- Hinge pin between a forked lever and the rod that drives a robot's upper arm.
- Datum: middle of the fork, on the pin's axis.
- The fork's ears reach from 34 to 70 mm on each side. Their bores are 60 mm, with 90° countersinks that start 64 mm from the middle.
- The rod's bearing is 50 mm in bore and 28 mm wide, and is centred on the datum.
- In the far ear a cap-shaped sleeve, 50 mm in bore, fits over the pin's end and bears on the bearing. One M12 screw through the cap draws the two together. The cap's floor is 59 mm from the middle.
- The pin must go in from one side.
- Rod force: 29 kN at rest, 113 kN at the motor's peak, swinging through up to 140°.
- 400 a year.

With 113 kN halfway between ears 68 mm apart, and spread over the bearing's width, the bending moment is 56.5 kN × 27 mm = 1.5 kN m. The 50 mm section then sees about 125 MPa. That repeats in both directions, so I take heat-treated 42CrMo4, turned and with ground fits.

The pin steps down one way only: a 70 mm countersunk head, a 60.05 mm shank pressed in the near ear, a shoulder 14 mm from the middle, then the bearing's seat at 50.02 mm. Beyond the bearing it drops to 49.98 mm, so the cap slides on easily.

The conical head stops the pin at a known depth even if the ear's face is rough. The end stands at 58 mm, 1 mm short of the cap's floor, so the M12 clamps the bearing's ring and not the pin's tip.

The part in build123d (millimetres):

```python
"""Drive pin."""

import math
from collections import namedtuple
from functools import cache
from build123d import *

STOCK = 4  # left on a casting where it is machined
PRESS = 0.05  # a pressed shaft is so much larger than its bore
SEAT_FIT = 0.02  # and a bearing's seat, the upper limit of m5 at 50 mm
PITCH = {3: 0.5, 4: 0.7, 5: 0.8, 6: 1, 8: 1.25, 10: 1.5, 12: 1.75, 16: 2, 20: 2.5, 24: 3}  # ISO 261, coarse
Seat = namedtuple("Seat", "name at d depth core lead over", defaults=(0, 0, 0, STOCK))
Holes = namedtuple("Holes", "name places d depth through tap sink ream", defaults=(True, None, None, False))


def up(x=0, y=0, z=0):
    return Pos(x, y, z)


def tapped(name, places, thread, length, through=False, pitch=None):
    pitch = pitch or PITCH[thread]
    return Holes(name, places, round(thread - pitch, 1), length if through else length + 3 * pitch, through, (thread, pitch, length))


DRIVE_BEARING = (50, 90, 28)  # BS2-2210-2RS
DRIVE_HEAD = (70, 6)
FORK_HALF = 70
DRIVE_SLEEVE = 60
FORK_FLOOR = FORK_HALF - DRIVE_HEAD[1]


def outline(corners):
    """A face through corners (x, y, radius)."""
    runs = []
    for before, (x, y, radius), after in zip([corners[-1], *corners], corners, [*corners[1:], corners[0]]):
        corner = Vector(x, y)
        back, on = (Vector(*before[:2]) - corner).normalized(), (Vector(*after[:2]) - corner).normalized()
        half = math.radians(back.get_angle(on)) / 2
        crown = corner + (back + on).normalized() * (radius / math.sin(half) - radius) if radius else None
        runs.append((corner + back * radius / math.tan(half), crown, corner + on * radius / math.tan(half)))
    edges = []
    for (start, crown, end), following in zip(runs, [*runs[1:], runs[0]]):
        if crown is not None:
            edges.append(Edge.make_three_point_arc(start, crown, end))
        edges.append(Edge.make_line(end, following[0]))
    face = Face(Wire(edges))
    return face if face.normal_at().Z > 0 else -face


def spun(corners):
    """Half a section (radius, z, corner radius) turned about z."""
    with BuildPart() as part:
        with BuildSketch(Plane.XZ):
            add(outline(corners))
        revolve(axis=Axis.Z)
    return part.part


def turned(outside, inside=None):
    """A round piece from its outside and its bore, each (diameter, z) from the bottom up."""
    inside = inside or [(0, outside[0][1]), (0, outside[-1][1])]
    return spun([(d / 2, z, 0) for d, z in [*outside, *inside[::-1]]])


def machine(cuts):
    """Cuts seats and holes into the part that is being built."""
    tools = []
    for cut in cuts:
        if isinstance(cut, Seat):
            mouth = [(cut.d, -cut.lead), (cut.d + 2 * cut.lead, 0), (cut.d + 2 * cut.lead, cut.over + 0.5)] if cut.lead else [(cut.d, cut.over + 0.5)]
            places, tool = [cut.at], turned([(cut.d, -cut.depth), *mouth])
        else:
            depth = cut.depth + cut.through
            steps = [(cut.tap[0] if cut.tap and cut.through else cut.d, depth)]
            steps += [(cut.tap[0], cut.tap[2])] if cut.tap and not cut.through else []
            steps += [cut.sink] if cut.sink else []
            ends = [-deep for _, deep in steps[1:]] + [0.5]
            places, tool = cut.places, turned([point for (d, deep), end in zip(steps, ends) for point in ((d, -deep), (d, end))])
        tools += [at * tool.solid() for at in places]
    add(tools, mode=Mode.SUBTRACT)


def drilled(blank, cuts):
    with BuildPart() as part:
        add(blank)
        machine(cuts)
    return part.part


def countersunk_head(play):
    d = DRIVE_HEAD[0]
    return [(d, FORK_FLOOR + play + (d - DRIVE_SLEEVE) / 2), (d, FORK_HALF - 0.3), (d - 0.6, FORK_HALF)]


DRIVE_FITS = DRIVE_SLEEVE + PRESS, DRIVE_BEARING[0] + SEAT_FIT, DRIVE_BEARING[0] - SEAT_FIT
DRIVE_SEAT, DRIVE_PIN_END = DRIVE_BEARING[2] / 2, FORK_HALF - 12
DRIVE_PIN_OUTSIDE = [*((d, -z) for d, z in countersunk_head(0)[::-1]), (DRIVE_FITS[0], -FORK_FLOOR), (DRIVE_FITS[0], -DRIVE_SEAT - 2),
                     (DRIVE_SLEEVE - 3, -DRIVE_SEAT), (DRIVE_FITS[1], -DRIVE_SEAT), (DRIVE_FITS[1], DRIVE_SEAT - 1), (DRIVE_FITS[2], DRIVE_SEAT - 1),
                     (DRIVE_FITS[2], DRIVE_PIN_END - 5), (DRIVE_BEARING[0] - 5, DRIVE_PIN_END)]
DRIVE_PIN_HOLES = [tapped("end screw", [up(z=DRIVE_PIN_END)], 12, 22)]


@cache
def make_drive_pin():
    return drilled(turned(DRIVE_PIN_OUTSIDE), DRIVE_PIN_HOLES)


result = make_drive_pin()
```
